Three spur gears run in oil on the side of a robot's wrist. They need an oil-tight cover with ways to fill and drain it; 500 a year.

Datum: the wrist's tilt axis (0, 0); depths from the housing's flat rim.

- Gears: 134 mm across at (0, 0), 184 at (−155, 0), 64 at (−275, 0), standing 4 to 18 mm out of the rim. Screw heads on the first two axes reach 25 mm.
- The rim's outside runs round circles of radius 152 at (12, 0), 86 at (−219, 36), 66 at (−269, −8) and 72 at (−232, −50), and hollow with radius 100 round (−122, −224).
- M6 threads at (−0.3, −140.5), (127.5, −80.9), (139.8, 59.6), (36.5, 138.9), (−97, 127), (−207, 113), (−294, 57), (−324, −10), (−252, −108), (−132, −113).
- It passes close to logs: at most 45 mm deep, with nothing to catch.

A closed, rounded shell of this outline suits casting. I use sand-cast A356: it is light at the end of the arm, and 500 a year would not repay a die.

The cover follows the housing's rim, so no step is left between them. It is 34 mm deep, and a low ring round the tilt axis adds 2.2 mm. The inside is 28 mm deep, which clears the screw heads by 3 mm, and the back wall is 6 mm. The outer edge has a 22 mm radius to slide past a log.

At the rim the wall is 19 mm wide. That is room for the ten screws and a band of sealant, so no gasket groove is needed. The screw heads sink 19 mm into 11.5 mm counterbores and clamp 15 mm of metal.

Two M12 × 1.5 plugs, one high and one low, fill and drain it. Bosses inside give them 7.5 mm of thread. The low one sits at (12, −110), near the bottom of the large lobe. With the wrist level, the room reaches down to −133 and the plug's hole to −116, so 17 mm of oil stay, and most of that runs out when the wrist is rolled until the cover faces half down. Between the lobes, at (−145, −76), the hole would reach only to −82 and leave oil 51 mm deep. The plugs' heads are 3 mm high, so their seats are 3.5 mm deep; in seats of 2 mm, the 1 mm that stands out could catch on a log. Only the rim is faced, and the seats of screws and plugs are counterbored; the rest stays as cast, with 3° of draft.

The part in build123d (millimetres):

```python
"""Wrist gear cover.

The tilt axis lies at x = 887, z = 0, with z up when the wrist is level. The housing's rim is at y = -152, and depths run from it toward -y.
"""

import math
from dataclasses import dataclass, replace
from functools import cache
from build123d import *

CUT = Mode.SUBTRACT
ASIDE = Mode.PRIVATE
STOCK = 3  # machining stock on castings
PITCH = {3: 0.5, 4: 0.7, 5: 0.8, 6: 1, 8: 1.25, 10: 1.5, 12: 1.75, 16: 2, 20: 2.5, 24: 3}
CLEARANCE = {3: 3.4, 4: 4.5, 5: 5.5, 6: 6.6, 8: 9, 10: 11, 12: 13.5, 16: 17.5, 24: 25}
HEAD = {3: 5.5, 4: 7, 5: 8.5, 6: 10, 8: 13, 10: 16, 12: 18, 16: 24, 24: 36}  # ISO 4762
CENTRE = (0, 0)


def spot(way, at, level):
    """The point that lies at a level along an axis; at gives the two other coordinates in their order."""
    k = "XYZ".index(way[-1])
    return Vector(*at[:k], level, *at[k:])


def sense(way):
    return -1 if way[0] == "-" else 1


def heading(way):
    return spot(way, CENTRE, sense(way))


def polar(radius, angle, about=CENTRE):
    return about[0] + radius * math.cos(math.radians(angle)), about[1] + radius * math.sin(math.radians(angle))


@dataclass(frozen=True)
class Holes:
    """Like holes that start at a level, on a face that looks toward way."""

    way: str
    at: list
    level: float
    kind: str  # tap, clear, drill or ream
    size: float
    depth: float
    through: bool = False
    sink: float = 0  # height of the counterbore above the level
    sink_d: float = 0
    fine: float = 0  # pitch, if not coarse

    @property
    def pitch(self):
        return self.fine or PITCH[self.size]

    @property
    def d(self):
        return CLEARANCE[self.size] if self.kind == "clear" else self.size

    @property
    def drill_d(self):
        return round(self.d - (self.pitch if self.kind == "tap" else 0.2 if self.kind == "ream" else 0), 2)

    @property
    def drill_depth(self):
        return self.depth + (0 if self.through else 2.5 * self.pitch if self.kind == "tap" else 0.6 if self.kind == "ream" else 0)

    @property
    def counterbore(self):
        return self.sink_d or math.ceil(HEAD[self.size]) + 2

    def passing(self, level, depth, sink=0):
        """The clearance holes of the piece that is screwed down on these threads."""
        return replace(self, kind="clear", level=level, depth=depth, through=True, sink=sink, sink_d=0)


def corners(points):
    """An outline through corners (u, v) or (u, v, radius): for each, where its arc starts, passes and ends."""
    path = []
    for before, here, after in zip(points[-1:] + points[:-1], points, points[1:] + points[:1]):
        p = complex(*here[:2])
        if len(here) == 2:
            path.append((p, None, p))
            continue
        a, b = ((q - p) / abs(q - p) for q in (complex(*before[:2]), complex(*after[:2])))
        half = math.acos((a * b.conjugate()).real) / 2
        leg = here[2] / math.tan(half)
        path.append((p + a * leg, p + (a + b) / abs(a + b) * here[2] * (1 / math.sin(half) - 1), p + b * leg))
    return path


def belt(circles, inset=0):
    """An outline that runs anticlockwise round circles (u, v, radius); a negative radius is hollow."""
    wheels = [(complex(u, v), r - inset) for u, v, r in circles]
    normals = []
    for (p, r), (q, s) in zip(wheels, wheels[1:] + wheels[:1]):
        lean = (r - s) / abs(q - p)
        normals.append((q - p) / abs(q - p) * complex(lean, -math.sqrt(1 - lean * lean)))
    return [(p + r * a, p + abs(r) * -1j * (b - a) / abs(b - a), p + r * b) for (p, r), a, b in zip(wheels, normals[-1:] + normals, normals)]


def oblong(u0, u1, v0, v1, radius=0):
    return corners([(u, v, radius) if radius else (u, v) for u, v in ((u0, v0), (u1, v0), (u1, v1), (u0, v1))])


def sketch(axis, path, level):
    point = lambda p: spot(axis, (p.real, p.imag), level)
    lines = []
    for (start, middle, end), (following, _, _) in zip(path, path[1:] + path[:1]):
        if middle is not None:
            lines.append(Edge.make_three_point_arc(point(start), point(middle), point(end)))
        if abs(following - end) > 1e-6:
            lines.append(Edge.make_line(point(end), point(following)))
    return Face(Wire(lines))


def pad(axis, path, start, end, mode=Mode.ADD, draft=0, edge=0, foot=0):
    """Extrudes an outline from one level to another; edge and foot round its far and near rim."""
    face, run = sketch(axis, path, start), spot(axis, CENTRE, end - start)
    if face.normal_at().dot(run) < 0:
        face = sketch(axis, [arc[::-1] for arc in path[::-1]], start)
    solid = Solid.extrude_taper(face, run, draft) if draft else Solid.extrude(face, run)
    for radius, side in ((edge, -1), (foot, 0)):
        if radius:
            solid = solid.fillet(radius, solid.edges().group_by(Axis((0, 0, 0), run))[side])
    if mode != ASIDE:
        add(solid, mode=mode)
    return solid


def spun(axis, profile, at=(CENTRE,), mode=Mode.ADD):
    """Revolves a profile of (radius, level) or (radius, level, fillet) about an axis, at each place."""
    solid = Solid.revolve(sketch("Y", corners(profile), 0), 360, Axis.Z)
    solids = [solid.moved(Plane(spot(axis, place, 0), z_dir=heading(axis)).location) for place in at]
    if mode != ASIDE:
        add(solids, mode=mode)
    return solids[0]


def boss(axis, d, start, end, at=(CENTRE,), mode=Mode.ADD, edge=2, draft=4):
    """A drafted round pad, d across at its end."""
    flare = abs(end - start) * math.tan(math.radians(draft))
    return spun(axis, [(0, start), (d / 2 + flare, start), (d / 2, end, edge), (0, end)], at, mode)


def drill(*patterns):
    for h in patterns:
        r, core = h.d / 2, h.drill_d / 2
        profile = [(0, h.sink), (h.counterbore / 2, h.sink), (h.counterbore / 2, 0), (r, 0)] if h.sink else [(0, 1), (r, 1)]
        if h.through:
            profile += [(r, -h.depth - 1), (0, -h.depth - 1)]
        else:
            profile += [*{"tap": [(r, -h.depth), (core, -h.depth)], "ream": [(r, -h.drill_depth)]}.get(h.kind, []), (core, -h.drill_depth), (0, -h.drill_depth - 0.6 * core)]
        spun(h.way[-1], [(radius, h.level + sense(h.way) * z) for radius, z in profile], h.at, CUT)


def face_off(way, level, path=None):
    """Mills away the stock that stands beyond a level."""
    pad(way[-1], path or oblong(-1500, 1500, -1500, 1500), level, level + sense(way) * 3 * STOCK, CUT)


FOREARM = 887
WRIST_CENTRE = (FOREARM, 0)
GEAR_RIM = -152
GEAR_LOBE = (FOREARM + 12, 0, 152)
GEAR_SIDE = [GEAR_LOBE, (668, 36, 86), (618, -8, 66), (655, -50, 72), (765, -224, -100)]
GEAR_COVER_THREADS = Holes("-Y", [*(polar(GEAR_LOBE[2] - 11, angle, GEAR_LOBE) for angle in (-95, -35, 25, 80)), (790, 127), (680, 113), (593, 57), (563, -10), (635, -108), (755, -113)], GEAR_RIM, "tap", 6, 13)
GEAR_COVER_FACE = -186
GEAR_COVER_PLUGS = Holes("-Y", [(630, 45), (GEAR_LOBE[0], -110)], GEAR_COVER_FACE + 3.5, "tap", 12, 7.5, True, 4.5, 28, 1.5)  # the low one drains the large lobe; the seats sink heads of 3


def wrist_gear_room():
    return pad("Y", belt(GEAR_SIDE, 19), GEAR_RIM + STOCK + 1, GEAR_COVER_FACE + 6, ASIDE, 3, 6)


@cache
def wrist_gear_cover_casting():
    with BuildPart() as cover:
        pad("Y", belt(GEAR_SIDE), GEAR_RIM + STOCK, GEAR_COVER_FACE, draft=3, edge=22)
        spun("Y", [(72, GEAR_COVER_FACE + 1), (82, GEAR_COVER_FACE + 1), (77, GEAR_COVER_FACE - 3, 3)], [WRIST_CENTRE])  # raised ring
        add(wrist_gear_room(), mode=CUT)
        boss("Y", 34, GEAR_COVER_FACE + 4, GEAR_COVER_FACE + 11, GEAR_COVER_PLUGS.at, draft=15)
    return cover.part


GEAR_COVER_HOLES = replace(GEAR_COVER_THREADS.passing(GEAR_RIM - 15, 15, 19), sink_d=11.5)

with BuildPart() as cover:
    add(wrist_gear_cover_casting())
    face_off("+Y", GEAR_RIM)
    drill(GEAR_COVER_HOLES, GEAR_COVER_PLUGS)

result = cover.part
```
